- Carries a key's quarter turn to a notched disc and so locks a latch spindle.
- Datum: spindle axis; the bar runs along a line from there to the lock's axis, 62 mm away.
- Lock: a 4 mm pin, 10 mm off the lock's axis. Locked, it points at the spindle; unlocked, it stands 90 degrees to either side, depending on the lock's hand.
- Disc: radius 22 mm, notch 14 mm wide with its floor 12 mm from the axis. The bar must be clear of the rim when unlocked.
- Guide: channel 12.4 mm wide, about 26 to 44 mm from the axis, 3.6 mm high.
- Side force from the disc when locked: 440 N at 18 mm from the axis.
- Gritty and damp, greased once.
- 50,000 a year.

The pin moves in an arc while the bar must go straight, so the bar has a cross slot. The pin drives it both ways through 10 mm. Locked, the pin stands in line with the travel, and a push on the bar cannot turn the lock. The slot runs 10 mm to either side of the middle, so one bar serves locks of both hands.

The bar is 3 mm S235, blanked and pierced in one stroke, tumbled because its edges slide, and zinc plated. It is 12 mm wide, with 0.2 mm of play at each side and 0.6 mm in height.

The nose is 38.5 mm from the slot's middle. Locked, it stands 13.5 mm from the spindle's axis, 8.5 mm inside the disc's rim. Unlocked, it clears the rim by 1.5 mm. The 440 N bends it to about 50 MPa at the guide, 8 mm further out.

The slot is 4.3 mm wide, with 4.6 mm of metal all round it.

CAD program (CadQuery, mm):

```python
"""Slide bar."""

import cadquery as cq

LOCK_Y = -62
CAM_THROW = 10  # the pin clears a socket on the cam's nut; also the stroke of the slide bar
CAM_PIN = (4, 8)
PLATE_T = 3
DISC_R = 22
SLIDE_W = 12
SLIDE_CLEAR = 1.5  # of the disc, when drawn back
SLIDE_NOSE = -DISC_R - SLIDE_CLEAR + CAM_THROW
SLIDE_SLOT = CAM_PIN[0] + 0.3
SLIDE_EYE = 13.5

# About the middle of the cross slot, which takes a lock of either hand.
eye, side, nose = SLIDE_EYE / 2, CAM_THROW + SLIDE_EYE / 2, SLIDE_NOSE - LOCK_Y - CAM_THROW

bar = cq.Workplane("XY").center(0, nose / 2).rect(SLIDE_W, nose).extrude(PLATE_T)
slot = cq.Workplane("XY").slot2D(2 * CAM_THROW + SLIDE_SLOT, SLIDE_SLOT).extrude(PLATE_T)

slide = (
    cq.Workplane("XY")
    .rect(2 * side, 2 * eye)
    .extrude(PLATE_T)
    .edges("|Z and <Y")
    .fillet(eye - 0.5)
    .edges("|Z and >Y")
    .fillet(4)
    .union(bar)
    .edges("|Z")
    .edges(cq.selectors.BoxSelector((-SLIDE_W / 2 - 1, 0, 0), (SLIDE_W / 2 + 1, nose + 1, PLATE_T)))
    .fillet(2)
    .cut(slot)
)

result = slide
```
